Each end of a 0.3 mm thick, 38 mm wide steel cover strip is screwed to the flat top of an aluminium block, and needs something over it that spreads the grip. The block's top is 75 mm long and 70 mm wide. Four M6 cap screws, with 10 mm heads, stand on 50 mm along by 20 mm across, centred on the block.

At one end the strip's holes are slots, 9.6 × 6.6 mm, so that it can be shifted before tightening. The carriage stops before it reaches the block, and drags lightly on the strip. The part is in plain view, in dusty air. We need 600 a year, the same for both ends.

Over a slot of 9.6 × 6.6 mm, a 10 mm screw head bears on a 1.7 mm edge at each side and would dent a 0.3 mm strip. A flat plate under the heads presses on the whole end instead.

It is laser cut from 1 mm stainless 304 and tumbled, which leaves no burr to mark the strip and no coating to wear. At 38 mm it has the strip's width. At 74 mm it stops 0.5 mm short of the block's ends. Corners are rounded to R1.

The four holes are round, 6.6 mm, at both ends of the axis. Only the strip needs adjustment, so the same plate serves both blocks.

The model, in CadQuery:

```python
"""Strip clamp."""

import cadquery as cq

BLOCK_L = 75
CLEAR = {3: 3.4, 4: 4.5, 5: 5.5, 6: 6.6}
TOP_SCREWS = (50, 20)  # pitch along and across
STRIP_W = 38
KEEPER_L, KEEPER_T, KEEPER_R = BLOCK_L - 1, 1, 1


keeper = (
    cq.Workplane("XY")
    .box(KEEPER_L, STRIP_W, KEEPER_T, centered=(True, True, False))
    .edges("|Z")
    .fillet(KEEPER_R)
    .faces(">Z")
    .workplane(origin=(0, 0, KEEPER_T))
    .rarray(*TOP_SCREWS, 2, 2)
    .hole(CLEAR[6])
)

result = keeper
```
